- Middle gear in the wheel drive of a small toy: it takes the motion from a fast pinion and passes it, slower, to the wheel's gear.
- Places along the axis are x, in mm from the toy's middle.
- Driven by an 8-tooth pinion of module 0.4, 20°, profile shift +0.4, present from x = 10.2 to 12.2.
- Drives a 30-tooth gear of module 0.4, shift −0.4, from x = 12.4 to 14.5.
- Both centre distances are 7.6 mm.
- In one of its two places it turns on a fixed steel pin, 1.2 mm across, between faces at x = 10.4 and 14.8. In the other the pin, just as thick, rides on a swinging arm, and a 5 mm spring washer on the gear's inner face presses it against the pin's head at x = 14.7.
- Up to 4 mN m at 355 rpm; greased, indoors, and it should run quietly.
- 400,000 a year.

The centre distances settle the teeth. 2 × 7.6 / 0.4 is 38 teeth for each pair, so this gear needs 30 teeth toward the pinion and 8 toward the output. Both sets are one acetal moulding, which runs well on steel and needs no joint to carry the torque.

The large gear is 1.3 mm wide and ends at x = 11.8, 0.6 mm clear of the output gear. The 8 teeth run on to a total length of 4.2 mm, so they cover the output gear's full width and leave 0.2 mm of end play on the fixed pin. On the swinging one the washer takes up all the play.

At 4 mN m the small teeth carry 4/1.6 = 2.5 N. They are shifted out by 0.4 modules, which thickens their roots, and the large gear is shifted in by as much, so the centres stay at 7.6. The bore is 1.3 mm.

The gate sits in a pocket 0.35 mm deep on the back, outside the spring washer's 2.5 mm radius, so its stub touches nothing.

The part in CadQuery (millimetres):

```python
"""Second gear. Its axis is z: z = 0 is its back, at x = 10.5 from the toy's middle, and z points outward."""

import math
import cadquery as cq


def tan(degrees):
    return math.tan(math.radians(degrees))


def polar(centre, length, degrees):
    return centre[0] + length * math.cos(math.radians(degrees)), centre[1] + length * math.sin(math.radians(degrees))


lead_in = 0.3
gate_r, gate_pocket_d, gate_sunk = 3.4, 1.6, 0.35  # pin gates of the acetal pieces
module = 0.4
pinion_teeth = 8
wheel_teeth = 30
tooth_shift, tooth_thinning, pinion_depths, wheel_depths = 0.4, 0.1, (1.3, 0.92), (0.72, 1.5)  # in modules; depths above and below the pitch circle
gear_width = 1.3
second_x = 10.5
pin_d = 1.2
running = 0.1
cover_x = (14.8, 16.1)


def bore(depth, d, chamfer=lead_in):
    """A plain bore with a lead-in at its mouth."""
    return (
        cq.Workplane("XZ")
        .polyline([(0, 0), (d / 2 + chamfer, 0), (d / 2, chamfer), (d / 2, depth), (0, depth)])
        .close()
        .revolve(360, (0, 0), (0, 1))
    )


def toothed(teeth, m=module):
    """An involute outline of 20 degrees with a tooth along +x; pinions are shifted out and wheels in."""
    shift, (above, below) = (tooth_shift, pinion_depths) if teeth == pinion_teeth else (-tooth_shift, wheel_depths)
    pitch_r = m * teeth / 2
    base, root, tip = pitch_r * math.cos(math.radians(20)), pitch_r - m * below, pitch_r + m * above
    involute = lambda r: math.tan(a := math.acos(min(base / r, 1))) - a
    thickness = m * (math.pi / 2 + 2 * shift * tan(20) - tooth_thinning)
    half = lambda r: math.degrees(thickness / 2 / pitch_r + involute(pitch_r) - involute(r))
    step = 360 / teeth
    at = lambda k, r, side: polar((0, 0), r, k * step + side * half(r))
    middle = (base + tip) / 2
    outline = cq.Workplane("XY").moveTo(*at(0, root, -1))
    for k in range(teeth):
        outline = (
            outline.lineTo(*at(k, base, -1))
            .threePointArc(at(k, middle, -1), at(k, tip, -1))
            .lineTo(*at(k, tip, 1))
            .threePointArc(at(k, middle, 1), at(k, base, 1))
            .lineTo(*at(k, root, 1))
        )
        if k < teeth - 1:
            outline = outline.lineTo(*at(k + 1, root, -1))
    return outline.close()


def gate_pocket():
    """Sinks the gate's vestige in a gear's back."""
    return cq.Workplane("XY").center(gate_r, 0).circle(gate_pocket_d / 2).extrude(gate_sunk)


length = cover_x[0] - 0.1 - second_x

result = (
    toothed(wheel_teeth)
    .extrude(gear_width)
    .union(toothed(pinion_teeth).extrude(length))
    .cut(bore(length, pin_d + running))
    .cut(gate_pocket())
)
```
